This hub carries a friction torque limiter on a 31.75 mm shaft with a 6.35 mm key, held by a 5/16-18 set screw 12.7 mm long that bears on the key. Measured from its inboard face, a friction ring of 73.6 to 124 mm diameter seats at 18.3 mm, with a 63.6 mm bore bushing running beside it. A 6.35 mm pressure plate slides with its near face between 29 and 42 mm; its hole is 63.8 mm round with two flats 57.45 mm apart, and a second plate further out has the same hole. A 2-1/2-16 UN nut works between 47 and 74 mm. The clamping force is 7.7 kN at 50.5 mm radius, returned through the nut; the torque is 233 N m, half of it through the plate. The chain leaves 140 mm of diameter, and the unit should be light. 6,000 a year are needed.

The shape is a wide flange on a long barrel, so I sand cast it in grey iron and machine the working faces; turning it from bar would waste most of the stock.

- **Flange:** 127 mm across, to back the whole friction ring. Behind it a 6 mm web and six ribs replace a solid 18.3 mm disc. At the 36 mm boss radius the web alone would see about 82 MPa, and the ribs reduce that. The pockets have 5° of draft and filleted floors for moulding.
- **Barrel:** 63.5 mm, the nut's thread size, and 76.2 mm from back face to end. Two flats 57.15 mm apart start at 28 mm, just below the plate's lowest position.
- **Keyway:** it points at the round side of the barrel, clear of the flats. With a full-length key, 233 N m puts about 61 MPa on its side.
- **Set screw:** its hole lies over the keyway, between two ribs. The spot face at 33 mm radius leaves the screw about 1.5 mm below the surface.

The part in CadQuery (millimetres):

```python
"""Hub."""

from math import radians, sin, sqrt, tan
import cadquery as cq

INCH = 25.4
OUTER_D = 5 * INCH
LENGTH = 3 * INCH
FACE_Z = 23 / 32 * INCH  # back face to friction face
RIM_CHAMFER = 0.6
BARREL_D = 2.5 * INCH
BARREL_CHAMFER = 1.5
ROOT_R = 0.4
FLATS = 2.25 * INCH  # across the barrel's two flats
FLATS_Z = 28  # the flats end just under the pressure plate's lowest position
BORE_D, BORE_CHAMFER = 1.25 * INCH, 0.8  # finished bore for a 1-1/4 in shaft
KEY_W, KEY_PLAY = INCH / 4, 0.005 * INCH  # keyway 1/4 x 1/8 in with its room over the key, ANSI B17.1
KEY_TOP = sqrt(BORE_D**2 - KEY_W**2) / 2 + KEY_W / 2 + KEY_PLAY
BACK_D, BOSS_D = 77, 72
WEB_T, RIB_END_T = 6, 9  # the rim between the ribs, and at a rib
RIBS, RIB_W = 6, 21
POCKET_DRAFT, POCKET_R, FLOOR_R, RIB_R = 5, 7, 5, 4
STOCK = 2  # on the friction face, the rim and the barrel's outside
SET_D = 5 / 16 * INCH
SET_Z, SPOT_D, SPOT_X = INCH / 4, 9, 33


def ribbed_flange(radius):
    """The flange out to that radius, with stock on the friction face: a cone with pockets between its ribs.

    The cone runs on to its tip behind the back face; the turned profile cuts that off.
    """
    half = radians(180 / RIBS)
    slope = (FACE_Z - RIB_END_T) / ((OUTER_D - BACK_D) / 2)
    apex = -slope * BACK_D / 2

    # the pocket is drawn at its wide, open end and narrows up to its floor
    spread = FACE_Z * tan(radians(POCKET_DRAFT))
    tip = (RIB_W / 2 - spread) / sin(half)
    opening = (
        cq.Sketch()
        .polygon([
            (tip, 0),
            (tip + radius, -radius * tan(half)),
            (tip + radius, radius * tan(half)),
            (tip, 0),
        ])
        .circle(BOSS_D / 2 - spread, mode="s")
        .clean()
        .vertices("<X")
        .fillet(POCKET_R + spread)
    )
    pocket = (
        cq.Workplane("XY", origin=(0, 0, -WEB_T))
        .placeSketch(opening)
        .extrude(FACE_Z, taper=POCKET_DRAFT)
        .faces(">Z")
        .edges("not >X")
        .fillet(FLOOR_R)
    )
    pockets = (
        cq.Workplane("XY")
        .polarArray(0, 0, 360, RIBS)
        .eachpoint(lambda loc: pocket.val().moved(loc))
    )

    flange = (
        cq.Workplane("XZ")
        .polyline([(0, apex), (radius, apex + slope * radius), (radius, FACE_Z + STOCK), (0, FACE_Z + STOCK)])
        .close()
        .revolve(360, (0, 0, 0), (0, 1, 0))
        .cut(pockets)
    )
    # round the pockets' edges on the cone, but not its outer rim
    cone = flange.faces("%CONE").sort(lambda face: face.Area())[-1]
    return cone.edges("not (>Z or %LINE)").fillet(RIB_R)


bore, barrel, rim = BORE_D / 2, BARREL_D / 2, OUTER_D / 2

# what the lathe leaves
turned = (
    cq.Workplane("XZ")
    .moveTo(bore + BORE_CHAMFER, 0)
    .lineTo(rim, 0)
    .lineTo(rim, FACE_Z - RIM_CHAMFER)
    .lineTo(rim - RIM_CHAMFER, FACE_Z)
    .lineTo(barrel + ROOT_R, FACE_Z)
    .tangentArcPoint((barrel, FACE_Z + ROOT_R), relative=False)
    .lineTo(barrel, LENGTH - BARREL_CHAMFER)
    .lineTo(barrel - BARREL_CHAMFER, LENGTH)
    .lineTo(bore + BORE_CHAMFER, LENGTH)
    .lineTo(bore, LENGTH - BORE_CHAMFER)
    .lineTo(bore, BORE_CHAMFER)
    .close()
    .revolve(360, (0, 0, 0), (0, 1, 0))
)

flats = (
    cq.Workplane("XY", origin=(0, 0, FLATS_Z))
    .rarray(1, FLATS + OUTER_D, 1, 2)
    .rect(OUTER_D, OUTER_D)
    .extrude(LENGTH)
)
keyway = cq.Workplane("XY").box(KEY_TOP, KEY_W, LENGTH, centered=(False, True, False))
spot_face = cq.Workplane("YZ", origin=(SPOT_X, 0, SET_Z)).circle(SPOT_D / 2).extrude(rim)
# tapped for the set screw
set_hole = cq.Workplane("YZ", origin=(0, 0, SET_Z)).circle(SET_D / 2).extrude(SPOT_X)

hub = (
    ribbed_flange(rim + STOCK)
    .union(cq.Workplane("XY").circle(barrel + STOCK).extrude(LENGTH))
    .intersect(turned)
    .cut(flats)
    .cut(keyway)
    .cut(spot_face)
    .cut(set_hole)
)

result = hub
```
